- 100 a year; a pair makes the two sides of a track's drive sprocket.
- Job: join the hub to six cross bars that hold a toothed ring midway between the plates, and keep the track from wandering sideways.
- Datum: the sprocket's axis. The hub has a 46 mm seat for the plate. The bars are 12 mm round, at 99 mm radius, 60 degrees apart.
- The track's inner face runs at 147 mm radius. Its drive lugs, 86 mm wide and 26 high, pass between the plates, whose inner faces are 94 mm apart.
- Load on each plate: 115 N m of torque and 2,900 N across the axis.
- Mud packs into anything closed.

The plate guides and connects; the toothed ring does the driving. It can therefore be thin: 3 mm of S355, laser-cut.

Its radius is 147 mm, level with the track's inner face. The lugs sit at its 16 scallops, which are 5 mm deep, so at a lug's middle it covers 21 mm of the 26 mm height. It leaves them 4 mm each side.

Six rounded triangular windows let mud fall out. They point at the hub, which leaves six nearly parallel spokes, about 45 mm wide at the narrowest. Even if one spoke took the whole 2,900 N along its length, it would see 2,900 / (45 x 3) = 21 MPa. Across the spoke the load bends it, and the torque adds 115,000 / 99 = 1,160 N at the bar, 40 mm out from the spoke's root. One spoke alone would then see 4,060 x 40 / (3 x 45² / 6) = 160 MPa, and S355 yields at 355 MPa. Each bar sits at the outer end of a spoke, where the plate is solid around it.

The seats for hub and bars are cut 0.3 mm large, so the parts slip together before welding. The bars are welded from outside, where the torch can reach.

The model, in FreeCAD:

```python
"""Sprocket plate."""

import math

import FreeCAD as App
import Part
from FreeCAD import Vector

DISC_T = 3
WINDOWS = 6
SPROCKET_WINDOW = (48, 94, 58, 11)
SPROCKET_R, TEETH, SCALLOP_R, SCALLOP_DEPTH = 147, 16, 36, 5
TOOTH_FILLET = 12
BAR_D = 12
BAR_R = 99
WELD_PLAY = 0.3  # of a cut hole round what is welded into it
DRIVE_SEAT_D = 46

Z = Vector(0, 0, 1)


def polar(radius, angle):
    """Point in the XY plane, angle in degrees."""
    a = math.radians(angle)
    return Vector(radius * math.cos(a), radius * math.sin(a), 0)


def sprocket_outline():
    """Disc with a scallop between each two teeth and rounded tooth corners."""
    pitch = 360 / TEETH
    scallop_x = SPROCKET_R - SCALLOP_DEPTH + SCALLOP_R
    scallop_center = Vector(scallop_x, 0, 0)

    # the corner arc touches the disc from inside and the scallop from outside
    corner_r = SPROCKET_R - TOOTH_FILLET
    reach = SCALLOP_R + TOOTH_FILLET
    corner_angle = math.degrees(
        math.acos((corner_r**2 + scallop_x**2 - reach**2) / (2 * corner_r * scallop_x))
    )
    center = polar(corner_r, corner_angle)
    on_disc = polar(SPROCKET_R, corner_angle)
    on_scallop = scallop_center + (center - scallop_center) * (SCALLOP_R / reach)
    bisector = (on_disc - center) + (on_scallop - center)
    middle = center + bisector * (TOOTH_FILLET / bisector.Length)

    def below(p):
        return Vector(p.x, -p.y, 0)

    # one tooth tip and the scallop after it, which lies on +x
    period = [
        Part.Arc(
            polar(SPROCKET_R, corner_angle - pitch),
            polar(SPROCKET_R, -pitch / 2),
            below(on_disc),
        ).toShape(),
        Part.Arc(below(on_disc), below(middle), below(on_scallop)).toShape(),
        Part.Arc(
            below(on_scallop), Vector(scallop_x - SCALLOP_R, 0, 0), on_scallop
        ).toShape(),
        Part.Arc(on_scallop, middle, on_disc).toShape(),
    ]
    edges = [
        edge.rotated(Vector(), Z, (i + 0.5) * pitch)
        for i in range(TEETH)
        for edge in period
    ]
    return Part.Wire(edges)


def window_ring(apex, base, width, corner):
    """Six rounded triangles that point at the hub."""
    triangle = Part.makePolygon([
        Vector(apex, 0, 0),
        Vector(base, -width / 2, 0),
        Vector(base, width / 2, 0),
        Vector(apex, 0, 0),
    ])
    window = Part.Face(triangle).extrude(Vector(0, 0, DISC_T))
    upright = [e for e in window.Edges if e.BoundBox.ZLength > DISC_T / 2]
    window = window.makeFillet(corner, upright)
    return [window.rotated(Vector(), Z, i * 360 / WINDOWS) for i in range(WINDOWS)]


plate = Part.Face(sprocket_outline()).extrude(Vector(0, 0, DISC_T))

cuts = [
    # seats a bar, which is welded from outside and dressed flush
    Part.makeCylinder((BAR_D + WELD_PLAY) / 2, DISC_T, polar(BAR_R, (i + 0.5) * 360 / WINDOWS))
    for i in range(WINDOWS)
]
cuts.append(Part.makeCylinder((DRIVE_SEAT_D + WELD_PLAY) / 2, DISC_T))
cuts += window_ring(*SPROCKET_WINDOW)

result = plate.cut(cuts)
Part.show(result)
```
